The upper skin of our aircraft's centre wing is 1 mm polycarbonate and needs support from inside. Design that support for the port half, x = 0 to 848. Heights are from the chord plane, y is aft from the datum.

The skin's underside peaks at z = 55 in the middle and 48 at the outer end. The nose runs from y = -316 to about y = -92, the tail to y = 518. A similar part meets yours from below at z = 2.

Keep clear of:
- a box spar, 80 × 50, centred at y = 140, z = 16.5
- a spar tongue, 8 × 43, at y = 250, z = 16.2, from x = 500 outward
- ribs, 10 thick, at x = 115 from y = -235 to 363, and at x = 525 from y = 90 to 264
- leads up to z = 14, from a socket as high and 58 wide at x = 149, y = -235 to -205, then outward between y = 10 and 72

At 1.2 kPa of suction the skin may bulge 0.1 mm. 24 a year.

At 1.2 kPa a 1 mm polycarbonate strip bulges 0.1 mm when it is about 51 mm wide. I set the webs at most 46 mm apart, which leaves 43 mm free and a bulge of about 0.05 mm.

The part is routed from a block of rigid PVC foam. A solid core would support the skin as well, but the grid of 3 mm webs removes more than four fifths of the foam. Window corners have a radius of 6.5 mm, so a 12 mm cutter can clear them.

The top follows the skin less a 0.15 mm glue line. The underside is flat at z = 2, which gives the block a face to lie on and a plane to bond to the lower part.

Pockets in that face clear spar, tongue and leads. Over the box spar 5 to 13 mm of foam remains and ties the skin to it. Rooms 28 mm wide leave space round the two ribs.

Grooves 12 mm wide and 2 mm deep, cut from below with the same cutter, vent the windows. Without them most windows are sealed cells between the two skins, and each 100 m of climb adds about 1.2 kPa to the push of their trapped air, as much as the suction itself. At 1000 m the skin would bulge nearly 0.5 mm, where 0.1 mm is allowed.

In the flat face seven grooves run fore and aft and two run outward. Two more run outward over the box spar, where they leave 3.5 to 10 mm of foam. They lead the air to the ribs' rooms and past x = 848, and it leaves by the lower skin's openings for lugs and sockets. All grooves must be kept free of glue. They don't reach the lower part's windows under the spar, so I ask its designer for the same two grooves there.

CAD program (CadQuery, mm):

```python
"""Port centre upper core."""

import math
import cadquery as cq

BOND = 0.15  # glue line
RIM = BOND / 2  # half a glue line, off each of two rims that meet
WING_FRAME, WING_FRAME_Y = (2, 3), (-170, 366)  # the pod's two frames under the wing: thickness, and y of their middles
DRAG_BEAM = (30, 40, 2)
WING_TE = 518
SKIN = 1
BREAK_X = 900
APEX_Y = -356
APEX_ROUND = 130
CENTRE_SWEEP = 0.308
UPPER, ROOT_UPPER = (0.19, 0.235), (0.13, 0.24)
BOX = (80, 50)
BOX_Y = 140
BOX_Z = 16.5
BOX_BOND = 0.2
SPAR_Y = 250
SPAR_Z = 16.2
TONGUE = 400
TONGUE_DEPTH = 43
LOCK_X = 525
LUG_X = 115
LUG_LENGTH = 15
LUG_PLAY = 1.5
DRAG_BEAM_Y = WING_FRAME_Y[0] - WING_FRAME[0] / 2
LUG_Y = (DRAG_BEAM_Y - DRAG_BEAM[2] - LUG_LENGTH / 2, WING_FRAME_Y[1] - WING_FRAME[1] / 2 - LUG_PLAY - LUG_LENGTH / 2)
WING_SOCKET_X = 149
WING_SOCKET_Y = (-235, -205)
WING_PLUG = (44, 34, 32)
BOOM_PLUG_Y = (20, 62)
HARNESS_TOP = 14
CORE_Z, CORE_WEB, CORE_PITCH, CORE_CORNER, CORE_NOSE, CORE_TAIL = 2, 3, 46, 6.5, (4, 14), 495  # the rigid foam cores part at CORE_Z
CENTRE_BAYS = (320, 690, 848)
RIB_ROOM = 14
VENT, VENT_X = (12, 2), (50, LUG_X, 225, 415, LOCK_X, 615, 768)  # grooves for the windows' air: width and depth, and x of those that run fore and aft


def both(size):
    return -size / 2, size / 2


def depth(le, te, foil, y):
    """Height of the mould line over the chord plane at y."""
    chord = te - le - SKIN
    s = min(max((y - le - SKIN) / chord, 0), 1)
    return chord * math.sqrt(s) * (1 - s) * (foil[0] * (1 - s) + foil[1] * s) + 0.1 * s


def foil_points(le, te, foil, out):
    """One side from nose to tail, out outside the mould line."""

    def spot(u):
        y = le + SKIN + u * u * (te - le - SKIN)
        return cq.Vector(y, depth(le, te, foil, y))

    points = [cq.Vector(le + SKIN - out, 0)]
    for k in range(1, 20):
        way = (spot(k / 20 + 1e-4) - spot(k / 20 - 1e-4)).normalized()
        points.append(spot(k / 20) + cq.Vector(-way.y, way.x) * out)
    return points + [spot(1) + cq.Vector(0, out)]


def mix(a, b, t):
    return tuple(p + (q - p) * t for p, q in zip(a, b))


def centre_le(x):
    return APEX_Y + CENTRE_SWEEP * math.hypot(x, APEX_ROUND)


def centre_row(x):
    return centre_le(x), WING_TE, mix(UPPER, ROOT_UPPER, (centre_le(BREAK_X) - centre_le(x)) / (centre_le(BREAK_X) - centre_le(0)))


CENTRE_STATIONS = tuple(range(-BREAK_X, BREAK_X + 1, 75))
BOX_FACES = [BOX_Y + y for y in both(BOX[0] + 2 * BOX_BOND)]
SOCKET_RIB_Y = (BOX_FACES[0] - 10, SPAR_Y + 14)


def rounded(corners, radius=CORE_CORNER):
    face = cq.Face.makeFromWires(cq.Wire.makePolygon([cq.Vector(*p) for p in corners], close=True))
    return face.fillet2D(radius, face.Vertices()).outerWire()


def bay(x, y, radius=CORE_CORNER):
    return rounded([(x[a], y[b]) for a, b in ((0, 0), (1, 0), (1, 1), (0, 1))], radius)


def cells(start, end, front, rear):
    """Windows side by side between two cross webs; front is their limit at each x, or a number."""
    ends = (start + CORE_WEB / 2, end - CORE_WEB / 2)
    fronts = [front(x) if callable(front) else front for x in ends]
    count = math.ceil((rear + CORE_WEB - min(fronts)) / CORE_PITCH)
    corner = lambda i, k, less=0: (ends[i], fronts[i] + (rear + CORE_WEB - fronts[i]) * k / count - less)
    return [rounded([corner(0, k), corner(1, k), corner(1, k + 1, CORE_WEB), corner(0, k + 1, CORE_WEB)]) for k in range(count)]


def rib_room(x, y, room=RIB_ROOM):
    return bay((x - room, x + room), y)


def centre_webs():
    """The centre wing's port side; its cores meet web to web in the middle."""
    beside = lambda x: (x - RIB_ROOM - CORE_WEB / 2, x + RIB_ROOM + CORE_WEB / 2)
    (inner, outer), end = CENTRE_BAYS[:2], CENTRE_BAYS[2]
    nose = lambda x: centre_le(x) + CORE_NOSE[1]
    rows = ((nose, BOX_FACES[0] - CORE_WEB), (BOX_FACES[0] + CORE_WEB, BOX_FACES[1] - CORE_WEB), (BOX_FACES[1] + CORE_WEB, CORE_TAIL - CORE_WEB))
    windows = lambda *spans: [cell for span in spans for row in rows for cell in cells(*span, *row)]
    side = windows((RIM + CORE_WEB / 2, beside(LUG_X)[0]), (beside(LUG_X)[1], inner), (inner, beside(LOCK_X)[0]), (beside(LOCK_X)[1], outer), (outer, end - CORE_WEB / 2))
    for x, front, rear in ((LUG_X, WING_SOCKET_Y[0] - 8, LUG_Y[1] + 15), (LOCK_X, SOCKET_RIB_Y[0] - 8, SOCKET_RIB_Y[1] + 8)):
        side += [rib_room(x, (front, rear))] + cells(*beside(x), nose, front - CORE_WEB) + cells(*beside(x), rear + CORE_WEB, CORE_TAIL - CORE_WEB)
    edge = [(x, centre_le(x) + CORE_NOSE[0]) for x in (RIM + (end - RIM) * k / 24 for k in range(25))]
    return (
        cq.Workplane("XY")
        .spline(edge, parameters=list(range(len(edge))))
        .lineTo(end, CORE_TAIL)
        .lineTo(RIM, CORE_TAIL)
        .close()
        .newObject(side)
        .toPending()
        .extrude(2 * BOX[1])
        .translate((0, 0, CORE_Z + RIM))
    )


def vents():
    """Grooves that join all windows to the ribs' rooms and the outer end: outline, and the height of the floor."""
    wide = lambda middle: [middle + s for s in both(VENT[0])]
    flat, over_box = CORE_Z + VENT[1], BOX_Z + BOX[1] / 2 + BOX_BOND + VENT[1]
    outward = ((sum(BOOM_PLUG_Y) / 2, flat), (BOX_Y - BOX[0] / 4, over_box), (BOX_Y + BOX[0] / 4, over_box), (SPAR_Y, flat))
    grooves = [(bay(wide(x), (centre_le(x) + CORE_NOSE[1] + 5, CORE_TAIL - 10), 1), flat) for x in VENT_X]
    return grooves + [(bay((VENT_X[0], CENTRE_BAYS[2] + 5), wide(y), 1), floor) for y, floor in outward]


def centre_pockets():
    """What is routed out of the core's flat face: outline, and the height of its floor."""
    end, lane = CENTRE_BAYS[2] + 10, WING_SOCKET_X + (WING_PLUG[0] + 16) / 2
    pockets = [(bay((-10, end), BOX_FACES), BOX_Z + BOX[1] / 2 + BOX_BOND)]
    pockets += [(bay((BREAK_X - TONGUE - 10, end), [SPAR_Y + s for s in both(14)]), SPAR_Z + TONGUE_DEPTH / 2 + 0.5)]
    front, rear, nose = BOOM_PLUG_Y[0] - 10, BOOM_PLUG_Y[1] + 10, WING_SOCKET_Y[0] - 5
    leads = rounded([(LUG_X, nose), (lane, nose), (lane, front - 20), (lane + 20, front), (end, front), (end, rear), (LUG_X, rear)])
    return pockets + [(leads, HARNESS_TOP + 0.5)] + vents()


def core_surface(row, stations):
    """The room under the upper skin, less the glue line."""
    sections = []
    for x in stations:
        line = foil_points(*row(x), -BOND)
        section = (
            cq.Workplane("YZ", origin=(x, 0, 0))
            .spline(line, parameters=list(range(len(line))))
            .lineTo(line[-1].x, -10)
            .lineTo(line[0].x, -10)
            .close()
        )
        sections.append(section.val())
    return cq.Workplane(obj=cq.Solid.makeLoft(sections))


def make_centre_core():
    core = core_surface(centre_row, CENTRE_STATIONS)
    for outline, floor in centre_pockets():
        pocket = cq.Workplane(obj=outline).toPending().extrude(-2 * BOX[1])
        core = core.cut(pocket.translate((0, 0, floor)))
    return core.intersect(centre_webs())


result = make_centre_core()
```
